Two thin plastic half covers meet along a seam on a robot's forearm, and this support holds both edges there, 150 a year. It stands on the face of a 184 mm wide insulating beam, flat for 104 mm between its rounded edges, on two M5 screws 44 mm either side of the middle. Above the middle of its foot the covers' inside is 74 mm out from the face, and their 3 mm skin leans toward the beam by 24.5 degrees as it goes up and by 3 degrees to either side of the seam. Each half has an M5 screw square to its skin, 11 mm from the seam and 4.5 mm above the support's mid-plane at the outer surface; the covers bring about 10 N for each g of shaking, hoses pass beside it, and no metal is allowed because the covers insulate a charged wrist.

The load is small; the awkward part is holding two slanted screws. Sintered PA12 makes any slope without tooling, insulates and can be tapped.

The rib is 16 mm thick. The screws enter above its mid-plane and cross it about 11 mm down, so the threads, 11 mm deep, stay inside the thickness along their whole length. They are sintered at core size and tapped afterwards.

The foot is 104 mm wide and 6 thick, so that both beam screws can be reached from outside the web. The web tapers from 60 mm at the foot to about 42 at the seam, which leaves the hoses their room and still covers both cover screws. Its outer end follows the inside of the skins, slope and draft included, so the screws do not pull the covers out of shape. A slot through the web takes out material.

The model, in CadQuery:

```python
"""Upper rib. The beam's face lies at x = 132, the seam at y = 0 and the rib's mid-plane at z = -375; x points away from the beam, z up."""

import math
import cadquery as cq

CLEARANCE = {5: 5.5}
PITCH = {5: 0.8}
DRILL_POINT = math.tan(math.radians(31))
COVER_WALL = 3
FOREARM_OFFSET = 40
TUBE_SIZE = 184
TUBE_FACE = FOREARM_OFFSET + TUBE_SIZE / 2
SHELL = [(287, -545), (150, -245)]  # the shell's sloping wall beside the rib, in x and z
SHELL_DRAFT = 3
CHANGER = (70, 50, 180)
RIB_T, RIB_FOOT, RIB_WEB, RIB_SCREWS_Y, SEAM_SCREW_Y = 16, (104, 6), (60, 40), (-44, 44), 11

z = -375

# The wall narrows by the draft from the seam toward both sides
a, b = SHELL
up = cq.Vector(b[0] - a[0], 0, b[1] - a[1]).normalized()
out, slope = cq.Vector(up.z, 0, -up.x), math.tan(math.radians(SHELL_DRAFT))
normal = out + cq.Vector(0, slope, 0)
wall = cq.Vector(a[0] + (z - a[1]) * up.x / up.z, 0, z)

# Beside the seam and square to the wall, for the screw that holds the shell on a rib
spot = wall + cq.Vector(-SEAM_SCREW_Y * slope / up.z, SEAM_SCREW_Y, 0) + up * (12 * out.z)

foot, (root, top), tip = TUBE_FACE + RIB_FOOT[1], RIB_WEB, spot.x + 5

rib = (
    cq.Workplane("XY", origin=(0, 0, z - RIB_T / 2))
    .polyline([
        (TUBE_FACE, -RIB_FOOT[0] / 2), (foot, -RIB_FOOT[0] / 2), (foot, -root / 2), (tip, -top / 2),
        (tip, top / 2), (foot, root / 2), (foot, RIB_FOOT[0] / 2), (TUBE_FACE, RIB_FOOT[0] / 2),
    ])
    .close()
    .extrude(RIB_T)
    .edges(cq.selectors.BoxSelector((foot - 1, -root / 2 - 1, z - 1), (foot + 1, root / 2 + 1, z + 1)))
    .fillet(6)
)

# The end follows the inside of the shell
outside = cq.Workplane(cq.Plane(wall - out * COVER_WALL, up, normal)).rect(200, 200).extrude(50)
rib = rib.cut(outside).cut(outside.mirror("XZ"))

# the slot through the web
(u1, r1), (u2, r2) = (TUBE_FACE + CHANGER[1] / 2, 15), (tip - 36, 10)
c = (r1 - r2) / (u2 - u1)
s = math.sqrt(1 - c**2)
slot = (
    cq.Workplane("XY", origin=(0, 0, z - RIB_T))
    .moveTo(u1 + r1 * c, -r1 * s)
    .lineTo(u2 + r2 * c, -r2 * s)
    .threePointArc((u2 + r2, 0), (u2 + r2 * c, r2 * s))
    .lineTo(u1 + r1 * c, r1 * s)
    .threePointArc((u1 - r1, 0), (u1 + r1 * c, -r1 * s))
    .close()
    .extrude(2 * RIB_T)
)
rib = rib.cut(slot)

rib_screws = (
    cq.Workplane("YZ", origin=(TUBE_FACE - 1, 0, z))
    .pushPoints([(y, 0) for y in RIB_SCREWS_Y])
    .circle(CLEARANCE[5] / 2)
    .extrude(RIB_FOOT[1] + 2)
)
rib = rib.cut(rib_screws)

# sintered at their core size
r = (5 - PITCH[5]) / 2
floor = -COVER_WALL - 11 - 2 - 0.5
drill = (
    cq.Workplane("XZ")
    .polyline([(0, floor - r * DRILL_POINT), (r, floor), (r, -COVER_WALL), (0, -COVER_WALL)])
    .close()
    .revolve(360, (0, 0), (0, 1))
)
rib_thread = cq.Workplane(obj=drill.val().moved(cq.Location(cq.Plane(spot, up, normal))))
rib = rib.cut(rib_thread).cut(rib_thread.mirror("XZ"))

result = rib
```
